At the cable end of a conveyor roller, a plug turns with the 50 mm steel tube and carries it on a 6002 bearing (15 x 32 x 9 mm), under up to 300 N and at about 65 °C. From the tube's end inward, the tube is bored to 47.5 mm for 19 mm, its last 2.5 mm are rolled in by 0.7 mm once the plug is fitted, and the bearing lies from 0 to 9 mm; outward, a snap-in sealing cap of 32.6 mm diameter, with a 0.3 mm barb 2 mm out, fills 0 to 5 mm. The rail stands 6 mm outside the tube's end and the motor's standing casing 22 mm inside it, a 19 mm shaft collar passes through the middle, and the yearly need is 50,000.

Bearing, cap and tube all meet in this one piece, so it is injection moulded in PA6-GF30, which is stiff enough at 65 °C. The load on the bearing seat is low: 300 / (32 × 9) = 1 MPa.

- **Tube fit:** 47.7 mm outside, 0.2 mm tight in the bore. A 0.7 mm deep groove behind the flange receives the rolled rim, which locks the plug.
- **Bearing seat:** 31.85 mm, 0.15 mm tight, against a lip with a 28 mm bore that clears the shaft's collar. Draft would loosen the bearing at one end, so the seat is bored.
- **Coring:** solid plastic between seat and tube would sink and spoil the press fit in the tube. A slot from the back and a groove in the face leave walls mostly 2.4 to 3.6 mm thick, joined by a 3 mm web.
- **Ribs:** that web supports only the outer end of the seat, so twelve 1.6 mm ribs bridge the slot along the rest.
- **Cap:** an undercut in its recess takes the barb.

The part in CadQuery (millimetres):

```python
"""Bearing housing."""

import math

import cadquery as cq

SEAT_D = 47.5
PLUG_L = 18
RIM_L, RIM_IN = 2.5, 0.7  # the tube's rolled rims
FLANGE_D, FLANGE_L = 49, 5
SEAL_D, SEAL_L, BARB, BARB_Z, BARB_GROOVE = 32.6, 5, 0.3, 2, 1.6
RIBS = 12
BIG = (15, 32, 9, 20.4)
PLUG_TIGHT = 0.2
BEARING_TIGHT = 0.15
LIP, LIP_BORE = 2, 28  # the shoulder behind a 6002


def plug_outside():
    """Corners of an end plug from its lead-in, over the groove for the tube's rim at z = 0, to its flange."""
    r = (SEAT_D + PLUG_TIGHT) / 2
    return [(r - 0.7, -PLUG_L), (r, 2 - PLUG_L), (r, -RIM_L), (r - RIM_IN, 0), (FLANGE_D / 2, 0), (FLANGE_D / 2 - 0.4, FLANGE_L)]


def plug_inside(face, recess, bearings):
    """Corners of an end plug from its face, through the seal's recess, to the floor of the bearing seat."""
    r, seat, z = SEAL_D / 2, (BIG[1] - BEARING_TIGHT) / 2, face - recess
    return [(r, face), (r, z), (seat, z - 0.6), (seat, z - bearings * BIG[2])]


def barb_groove(face):
    """Diameter and edges of the groove that an end seal snaps into"""
    ledge = face - SEAL_L + BARB_Z + 0.15
    return SEAL_D + 2 * BARB + 0.1, ledge - BARB_GROOVE, ledge


def barb_room(face):
    d, start, _ = barb_groove(face)
    return cq.Workplane("XY", origin=(0, 0, start)).circle(d / 2).circle((SEAL_D - 1) / 2).extrude(BARB_GROOVE)


floor = -BIG[2]
face_groove = [(21.7, FLANGE_L), (21.5, 1.5), (19.9, 1.5), (19.7, FLANGE_L)]  # keeps the wall even
cored_back = [(LIP_BORE / 2, floor), (LIP_BORE / 2 + 0.1, floor - LIP), (18.3, floor - LIP), (18.5, -1.5), (20.7, -1.5), (21.1, -PLUG_L)]
housing = (
    cq.Workplane("XZ")
    .polyline([*plug_outside(), *face_groove, *plug_inside(FLANGE_L, SEAL_L, 1), *cored_back])
    .close()
    .revolve(360, (0, 0, 0), (0, 1, 0))
    .edges(">Z")
    .edges(cq.selectors.RadiusNthSelector(-1))
    .fillet(1.5)
    .cut(barb_room(FLANGE_L))
)

rib_l = floor + 0.5
draft = 2 * abs(rib_l) * math.tan(math.radians(1))
rib = (
    cq.Workplane("XY", origin=(19.7, 0, -1.5))
    .rect(4.4, 1.6)
    .workplane(offset=rib_l)
    .rect(4.4 - draft, 1.6 - draft)
    .loft(ruled=True)
)
for i in range(RIBS):
    housing = housing.union(rib.rotate((0, 0, 0), (0, 0, 1), i * 360 / RIBS))

result = housing
```
